One phase of a three-phase wind generator; the other two are wound into the same core.

- Core: 34 mm long, 36 slots, for a rotor with 12 poles. Each phase has every third slot.
- Room in a lined and wedged slot: radius 46.3 to 57.8 from the axis, 3.9 mm wide at the inner end, 5.4 further out.
- Ends: the cover's floor is 21 mm ahead of the core. The 90 mm bore must stay open, because brush gear is passed through it. Screws run past at radius 62, in bosses that reach in to 60 beside the core and to 57.5 at the cover's floor.
- Output: about 8 V at 75 Hz with 0.51 mWb a pole; 20 A, and 30 A for as long as a storm lasts.
- Cooled through the core; vibration for years.
- 60,000 phases a year.

With 12 poles and every third slot, a coil spans exactly one pole, 30 degrees. I use a two-layer lap winding: 12 coils, two sides in each slot. Each coil's end leaves the upper layer of one slot and drops to the lower layer a pole further on. That lets the ends of all three phases lie side by side round the core instead of piling up.

Each coil has 4 turns of 6 parallel strands of 0.85 mm enamelled wire. The twelve are in series, every other one in the opposite sense, because it lies over the opposite pole. That makes 48 turns, and 4.44 x 75 Hz x 48 x 0.51 mWb = 8.2 V. The strands add up to 3.4 mm2, which carries 5.9 A/mm2 at 20 A and 8.8 at 30 A. The program draws each coil as a solid block.

The coils fill the lined slot from wedge to bottom, which also gives the heat its shortest way into the steel. The ends are bundles about 5 mm thick, centred at radius 49.6 on the inner layer and 55.2 on the outer. They stay outside radius 46, clear of the bore, and inside 58, clear of the screws. The cover's bosses reach in past 58 only from 14 mm beyond the core on, where the ends have already turned inward, and miss them by about 1 mm.

Each end runs straight for 2.5 mm before it bends and stands 16 mm beyond the core, 5 mm short of the cover's floor. Varnish then binds the strands against vibration.

CAD program (CadQuery, mm):

```python
"""Winding. One phase of the two-layer lap winding: twelve coils, which fill every third slot."""

import math
import cadquery as cq

STACK = 34
SLOTS = 36
SLOT_FROM = 45.8
SLOT_TO = 58
TOOTH_W = 3.8
LINER_T = 0.2
WEDGE_T = 0.5
COIL_D, COIL_T, COIL_BEND, LAYER_R = 5, 4.9, 3, (49.6, 55.2)  # an end turn runs from a slot's upper layer to the lower one a pole further on
COIL_STUB, END_TURN_H, KNUCKLE_ARC = 2.5, (2, 11), 3
POLES = 12
POLE_PITCH = 360 / POLES


def polar(radius, degrees):
    return radius * math.cos(math.radians(degrees)), radius * math.sin(math.radians(degrees))


def spaced(count, first=0):
    return [first + 360 * k / count for k in range(count)]


def slot_bottom(inset=0):
    """Centre and radius of a slot's round bottom."""
    centre = (SLOT_TO + TOOTH_W / 2) / (1 + math.sin(math.radians(180 / SLOTS)))
    return centre, SLOT_TO - centre - inset


def slot(inset, start):
    """A stator slot along X between parallel teeth, drawn in by inset."""
    half, (centre, radius) = math.radians(180 / SLOTS), slot_bottom(inset)
    near = start * math.tan(half) - (TOOTH_W / 2 + inset) / math.cos(half)
    x, y = centre - radius * math.sin(half), radius * math.cos(half)
    return (
        cq.Workplane("XY")
        .moveTo(x, -y)
        .threePointArc((centre + radius, 0), (x, y))
        .lineTo(start, near)
        .lineTo(start, -near)
        .close()
    )


def end_turn():
    """The centre line of a coil's end, from z = 0."""
    (inner, outer), (neck, top) = LAYER_R, END_TURN_H
    corners = [(inner, 0, 0), (inner, 0, neck), (inner, (POLE_PITCH - KNUCKLE_ARC) / 2, top),
               (outer, (POLE_PITCH + KNUCKLE_ARC) / 2, top), (outer, POLE_PITCH, neck), (outer, POLE_PITCH, 0)]
    return cq.Wire.makePolygon([cq.Vector(*polar(r, angle), z) for r, angle, z in corners]).fillet(COIL_BEND)


side = slot(LINER_T, SLOT_FROM + WEDGE_T).extrude(STACK + 2 * COIL_STUB).translate((0, 0, -COIL_STUB))
end = (
    cq.Workplane("XY")
    .center(LAYER_R[0], 0)
    .ellipse(COIL_D / 2, COIL_T / 2)
    .sweep(end_turn(), transition="transformed")
)
coil = [
    side.val(),
    end.translate((0, 0, STACK + COIL_STUB)).val(),
    end.mirror("XY").translate((0, 0, -COIL_STUB)).val(),
]

result = cq.Workplane("XY").newObject(
    [shape.moved(cq.Location((0, 0, 0), (0, 0, 1), angle)) for shape in coil for angle in spaced(POLES)]
).combine()
```
